The wearer's left shoe stands on this insert, which lies on the metal sole plate of a walking exoskeleton. It holds down the shoe's binding and houses two force sensors.

X is rearward from the ankle axis, Y inboard from the shoe's middle line.
- Sole plate under the shoe: X -140 to 52, Y -39 to 43, narrower at the toe. M4 threads at X -65 and -23, Y ±24.
- Binding: two cloth tabs 3 thick, X -82 to -6, from Y ±15 outward; they turn up at Y ±41 and are pulled by the foot strap.
- Sensors: 18 across, 6.5 thick, lying on the plate at (30, 0) and (-94, 19). The shoe must press them before it rests on the insert.
- Their leads are 1.8 mm thick: one comes in from the outboard edge at X 30 to the heel sensor, and another runs on from there to the forefoot sensor. They must not be trodden on.
- Load: 1.2 kN. Indoors, dry; 25 a year.

The thickness follows from the sensors: at 6 mm, their 6.5 mm bodies stand 0.5 mm proud and meet the shoe first. They sit in through holes of 18.6 mm.

Underneath, two recesses 3 mm deep take the cloth tabs. The insert clamps them flat against the plate, and a rib 29 mm wide between them bears the shoe directly. Four countersunk M4 screws pass through insert and tabs. Their cones are 2.2 mm deep in the 3 mm that is left there, so the heads lie flush under the shoe.

A channel 3 mm wide and 2.2 mm high runs from the outboard edge to the heel sensor, along the rib and on to the forefoot sensor. The leads lie in it under cover.

Recesses, a bent channel and a rounded outline on one thin part suit powder printing in PA12, and 25 a year would not repay a mould. The outline stays inside the sole plate all round.

CAD program (build123d, mm):

```python
"""Footbed left. X to the rear, Y inboard of the shoe's middle line. It clamps the instep's wings, and takes the films and their leads under the shoe."""

import math
from build123d import *

FILM_D = 18
FILMS = ((30, 0), (-94, 19))
FOOTBED = ((50, -28, 12), (50, 32, 18), (-10, 36, 60), (-88, 36, 20), (-115, 29, 5), (-69, -36, 6), (-42, -36, 30))
FOOTBED_THICK, FOOTBED_BEND, LEAD_WAY = 6, -76, (3, 2.2)  # the channel for the films' leads: where it turns; width, height
WING_TAB = 15
WING_SIDE = 41
INSTEP_THICK = 3
INSTEP_X, INSTEP_W, INSTEP_SCREWS = -44, 76, (42, 9)  # the screws: apart, and from the tab's end
CLEAR = {3: 3.4, 4: 4.5, 5: 5.5, 6: 6.6, 8: 9}
SUNK_HEAD = {3: 6.72, 4: 8.96, 5: 11.2}  # ISO 10642
PZ = (0, 0, 1)
SIDES = (-1, 1)


def turn_at(before, corner, after):
    """The ways into and out of a corner, and its angle, positive to the left."""
    a, b = (Vector(corner[:2]) - Vector(before[:2])).normalized(), (Vector(after[:2]) - Vector(corner[:2])).normalized()
    return a, b, math.atan2(a.cross(b).Z, a.dot(b))


def left_of(way):
    return Vector(-way.Y, way.X)


def moved_corner(before, corner, after, by):
    a, b, angle = turn_at(before, corner, after)
    at = Vector(corner[:2]) + (left_of(a) + left_of(b)) * (by / (1 + a.dot(b)))
    return (at.X, at.Y, max(corner[2] - math.copysign(1, angle) * by, 0)) if len(corner) > 2 else (at.X, at.Y)


def sketch(points, plane=Plane.XY):
    """The face inside the corners; a third number rounds its corner."""
    runs = []
    for k, corner in enumerate(points):
        at, r = Vector(corner[:2]), corner[2] if len(corner) > 2 else 0
        a, b, angle = turn_at(points[k - 1], corner, points[(k + 1) % len(points)])
        reach = r * math.tan(abs(angle) / 2)
        crown = at + (b - a).normalized() * (r / math.cos(angle / 2) - r) if reach else at
        runs.append((at - a * reach, crown, at + b * reach))
    edges = []
    for (_, _, last), (start, crown, end) in zip(runs[-1:] + runs, runs):
        if (start - last).length > 1e-6:
            edges.append(Edge.make_line(last, start))
        if (end - start).length > 1e-6:
            edges.append(Edge.make_three_point_arc(start, crown, end))
    return plane * Face(Wire(edges))


def prism(points, start, end, plane=Plane.XY, mode=Mode.ADD):
    """Sketches the corners on the plane and extrudes them from start to end along its normal."""
    return extrude(sketch(points, plane.offset(start)), end - start, dir=plane.z_dir, mode=mode)


def box(x0, x1, y0, y1, r=0):
    return [(x0, y0, r), (x1, y0, r), (x1, y1, r), (x0, y1, r)]


def facing(at, out):
    return Location(Plane(origin=at, z_dir=out))


def on_face(out, *spots):
    """Places for holes in a face that looks along out."""
    return Locations(*(facing(at, out) for at in spots))


class Turned(BasePartObject):
    """A round feature about the Z of each place, from its (radius, z) corners."""

    def __init__(self, profile, mode=Mode.ADD):
        section = Face(Wire.make_polygon([(r, 0, z) for r, z in profile]))
        super().__init__(Solid.revolve(section, 360, Axis.Z), mode=mode)


def bore(d, depth, lead=0):
    """A flat-bottomed or through hole, with a lead-in chamfer."""
    mouth = [(d / 2 + lead, 0), (d / 2, -lead)] if lead else [(d / 2, 0)]
    Turned([(0, 0), *mouth, (d / 2, -depth), (0, -depth)], Mode.SUBTRACT)


def countersunk(d, depth):
    bore(CLEAR[d], depth, lead=(SUNK_HEAD[d] - CLEAR[d]) / 2)


def spot(route, leg, along, lift=0):
    """A point on a leg of the route, from the leg's first corner (from its last, if negative), lifted to the left."""
    a, b = Vector(route[leg][:2]), Vector(route[leg + 1][:2])
    way = (b - a).normalized()
    at = (a if along >= 0 else b) + way * along + left_of(way) * lift
    return at.X, at.Y


def layer(route, start, end, lift):
    """The middle line of what lies on a stretch of the route; start and end are (leg, along)."""
    corners = [moved_corner(*route[k - 1:k + 2], lift) for k in range(start[0] + 1, end[0] + 1)]
    return [spot(route, *start, lift), *corners, spot(route, *end, lift)]


INSTEP_HOLES = [(INSTEP_X + a * INSTEP_SCREWS[0] / 2, b * (WING_TAB + INSTEP_SCREWS[1])) for a in SIDES for b in SIDES]

(heel, _), toe = FILMS
way = ((heel, -WING_SIDE), (heel, 0, 6), (FOOTBED_BEND, 0, 10), toe)
left, right = (layer(way, (0, 0), (2, -1e-9), s * LEAD_WAY[0] / 2) for s in SIDES)
with BuildPart() as bed:
    prism(FOOTBED, 0, FOOTBED_THICK)
    for s in SIDES:
        prism(box(INSTEP_X - INSTEP_W / 2 - 0.5, INSTEP_X + INSTEP_W / 2 + 0.5, s * (WING_TAB - 0.5), s * WING_SIDE), 0, INSTEP_THICK, mode=Mode.SUBTRACT)
    prism([*left, *reversed(right)], 0, LEAD_WAY[1], mode=Mode.SUBTRACT)
    with on_face(PZ, *((x, y, FOOTBED_THICK) for x, y in FILMS)):
        bore(FILM_D + 0.6, FOOTBED_THICK)
    with on_face(PZ, *((x, y, FOOTBED_THICK) for x, y in INSTEP_HOLES)):
        countersunk(4, FOOTBED_THICK)

result = bed.part
```
